This swinging arm joins a knee drive to an exoskeleton's shank and also senses its torque. Datum: the knee axis, and the plane of the fixed arm's inner face.

Drive shaft: end 4.5 mm outward of the plane, with a 16 mm pilot, eight M6 threads on a 30 mm circle and two 3 mm dowels on 33 mm, opposite each other and midway between threads. A seal runs on a 45 mm boss. An 8 mm stop pin, 43 mm from the axis and 60 degrees forward of the thigh's line above it, reaches 7 mm inward of the plane and must allow 120 degrees. Outward of the plane the drive is 104 mm across.

Shank spacer: 128 to 198 mm below the axis, seat 1 mm inward, channel 44.2 mm wide, M6 screws at 138, 168 and 188 mm. A signal amplifier, 24 × 20 mm, needs an M4 thread at 77 mm; its sockets look forward and back, from 13 mm above its seat.

Torque 52 N m, peak 73; strain gauges need 300 microstrain at 52. Sideways bending 65 N m. Stay within 25 mm inward. 10 a year, for both legs.

Measuring torque asks for a soft spot, carrying the leg for a stiff one. Six spokes, 2.5 mm wide but 19 mm deep, join hub and rim. They bend easily with the torque and hardly at all sideways.

At 73 N m each spoke's inner end takes at most 2.7 N m, or 138 MPa, so I choose 7075. At 52 N m the gauges, 29 mm from the axis, see about 390 microstrain.

The bar is 44 × 12 mm, to fit the spacer's channel. Sideways, 65 N m gives 71 MPa through a screw hole, and an estimated 126 MPa in the spokes. Two ribs, 12 mm high, stiffen it between the drive and the spacer, and the amplifier sits between them.

The stop groove is 7 mm deep and lies evenly about the leg's line, so one part fits both legs. It is milled from plate. Screw heads sink into a 6.5 mm recess.

CAD program (build123d, mm):

```python
"""Knee crank. x runs up the leg; z runs outward from the bar's inner face, which lies 13 mm inward of the datum plane."""

from build123d import *

KNEE_RANGE = (0, 120)
PITCH = {3: 0.5, 4: 0.7, 5: 0.8, 6: 1, 8: 1.25, 10: 1.5, 12: 1.75, 16: 1}
CORE = {3: 2.5, 4: 3.3, 5: 4.2, 6: 5, 8: 6.8, 10: 8.5, 12: 10.2}
CLEAR = {3: 3.4, 4: 4.5, 5: 5.5, 6: 6.6, 8: 9, 10: 11}
LEAD_IN = 0.5
RING_D, CRANK_T, LINK_W, LINK_BLEND, LINK_END_R = 104, 12, 44, 20, 6
CRANK_HEAD_T, CRANK_HEAD_L, RIB_W, RIB_H = 7, 85, 6, 12  # a thicker head and two ribs stiffen each crank sideways
SEAL_D = 45
BEARING_Z = 17.5
STOP_R = 43
STOP_GROOVE = 8.2
STOP_DEPTH = 7
PILOT_D = 16
HUB_PCD = 30
HUB_HOLES = 8
HUB_RECESS = (42, 6.5)
DOWEL_D = 3
DOWEL_PCD = 33
HUB_SCREWS = list(PolarLocations(HUB_PCD / 2, HUB_HOLES))
HUB_DOWELS = list(PolarLocations(DOWEL_PCD / 2, 2, 180 / HUB_HOLES))
SPOKES, SPOKE_W, SPOKE_R, SPOKE_FILLET = 6, 2.5, (24, 37), 3
WIRE_R, WIRE_GROOVE, WIRE_DEPTH, TAB_RECESS = 41, 4, 1.5, 16  # the gauges' wires and solder tabs lie under the crank's face, sealed with silicone
AMPLIFIER = (24, 20, 20)
AMPLIFIER_AT = -77
SHANK_SCREWS, SPACER_SCREW, KNEE_CRANK_L = (168, 188), 138, 198  # below the knee axis
SPACER_AT = 163
SPACER_L = 70
DOWN = (Align.CENTER, Align.CENTER, Align.MAX)
X = Vector(1, 0, 0)
Z = Vector(0, 0, 1)


def facing(point, way, along=None):
    """A place on a face whose z points out of the work."""
    return Location(Plane(origin=point, x_dir=along or (Z if abs(Vector(way).X) > 0.9 else X), z_dir=way))


def drilled(d, depth):
    Cylinder(d / 2, depth, align=DOWN, mode=Mode.SUBTRACT)


def tapped(m, depth):
    """A blind thread, with its core hole three pitches deeper."""
    drilled(m, depth)
    drilled(CORE[m], depth + 3 * PITCH[m])


def seat(d, depth):
    """A bore with a lead-in."""
    drilled(d, depth)
    Cone(d / 2, d / 2 + LEAD_IN, LEAD_IN, align=DOWN, mode=Mode.SUBTRACT)


def corners(profile):
    """(radius, z) of a profile that is given as (diameter, z) or (diameter, z, chamfer)."""
    points, out = [Vector(p[0] / 2, p[1]) for p in profile], []
    for k, (here, given) in enumerate(zip(points, profile)):
        neighbours = (points[k - 1], points[(k + 1) % len(points)])
        out += [here + (p - here).normalized() * given[2] for p in neighbours] if len(given) > 2 else [here]
    return [(p.X, p.Y) for p in out]


def half_section(profile):
    with BuildSketch(Plane.XZ) as section:
        with BuildLine():
            Polyline(*corners(profile), close=True)
        make_face()
    return section.sketch


def link_outline(width, length, d=RING_D):
    """A joint's ring with a bar along x, to either side."""
    with BuildSketch() as outline:
        Circle(d / 2)
        with Locations((length / 2, 0)):
            Rectangle(abs(length), width)
        fillet(outline.vertices().filter_by(lambda v: abs(v.X - length) < 0.01), LINK_END_R)
        fillet(outline.vertices().filter_by(lambda v: abs(abs(v.Y) - width / 2) < 0.01 and abs(v.X) < d / 2), LINK_BLEND)
    return outline.sketch


def arc_slot(radius, sweep, width):
    """A curved slot that lies evenly about the x axis."""
    with BuildSketch() as slot:
        SlotArc(CenterArc((0, 0), radius, -sweep / 2, sweep, mode=Mode.PRIVATE), width)
    return slot.sketch


def crank(width, length, rib_end, travel):
    """The swinging arm. Its six spokes bend with the joint's torque."""
    outline, groove_end = link_outline(width, -length), AMPLIFIER_AT + AMPLIFIER[0] / 2 - WIRE_GROOVE
    with BuildPart() as arm:
        extrude(Plane.XY.offset(-CRANK_HEAD_T) * outline, amount=CRANK_HEAD_T + CRANK_T, dir=Z)
        with Locations((-CRANK_HEAD_L, 0, 0)):
            Box(length, RING_D, CRANK_HEAD_T, align=(Align.MAX, Align.CENTER, Align.MAX), mode=Mode.SUBTRACT)
        with BuildSketch(Plane.XY.offset(CRANK_T)), Locations((-(RING_D / 2 + rib_end) / 2, 0)), GridLocations(0, width - RIB_W, 1, 2):
            SlotOverall(rib_end - RING_D / 2, RIB_W)
        extrude(amount=RIB_H)
        revolve(half_section([(0, CRANK_T), (SEAL_D, CRANK_T), (SEAL_D, BEARING_Z, LEAD_IN), (0, BEARING_Z)]), Axis.Z)
        with Locations((0, 0, BEARING_Z)):
            seat(PILOT_D, BEARING_Z + CRANK_HEAD_T)
            for places, d in ((HUB_DOWELS, DOWEL_D + 0.02), (HUB_SCREWS, CLEAR[6])):
                with Locations(*places):
                    drilled(d, BEARING_Z + CRANK_HEAD_T)
        with Locations(facing((0, 0, -CRANK_HEAD_T), -Z)):
            drilled(*HUB_RECESS)
        with BuildSketch(Plane.XY.offset(CRANK_T)) as windows:
            Circle(SPOKE_R[1])
            Circle(SPOKE_R[0], mode=Mode.SUBTRACT)
            with PolarLocations(SPOKE_R[1], SPOKES, 90):
                Rectangle(SPOKE_R[1], SPOKE_W, mode=Mode.SUBTRACT)
            fillet(windows.vertices().filter_by(lambda v: abs(v.Y) > SPOKE_W), SPOKE_FILLET)
        extrude(amount=-CRANK_T - CRANK_HEAD_T, mode=Mode.SUBTRACT)
        extrude(Plane.XY.offset(CRANK_T) * arc_slot(STOP_R, travel[1] - travel[0], STOP_GROOVE), amount=STOP_DEPTH, dir=-Z, mode=Mode.SUBTRACT)  # the stop pin runs here
        with BuildSketch(Plane.XY.offset(CRANK_T)):  # the way of the gauges' wires
            add(arc_slot(WIRE_R, 180, WIRE_GROOVE), rotation=180)
            with GridLocations(0, 2 * WIRE_R, 1, 2):
                Circle(TAB_RECESS / 2)
            SlotCenterPoint(((groove_end - WIRE_R - 1) / 2, 0), (groove_end, 0), WIRE_GROOVE)
        extrude(amount=-WIRE_DEPTH, mode=Mode.SUBTRACT)
        with Locations((AMPLIFIER_AT, 0, CRANK_T)):
            tapped(4, 12)
    return arm.part


with BuildPart() as arm:
    add(crank(LINK_W, KNEE_CRANK_L, SPACER_AT - SPACER_L / 2 - 1, KNEE_RANGE))
    with Locations(*[(-x, 0, CRANK_T) for x in (*SHANK_SCREWS, SPACER_SCREW)]):
        drilled(6, CRANK_T)

result = arm.part
```
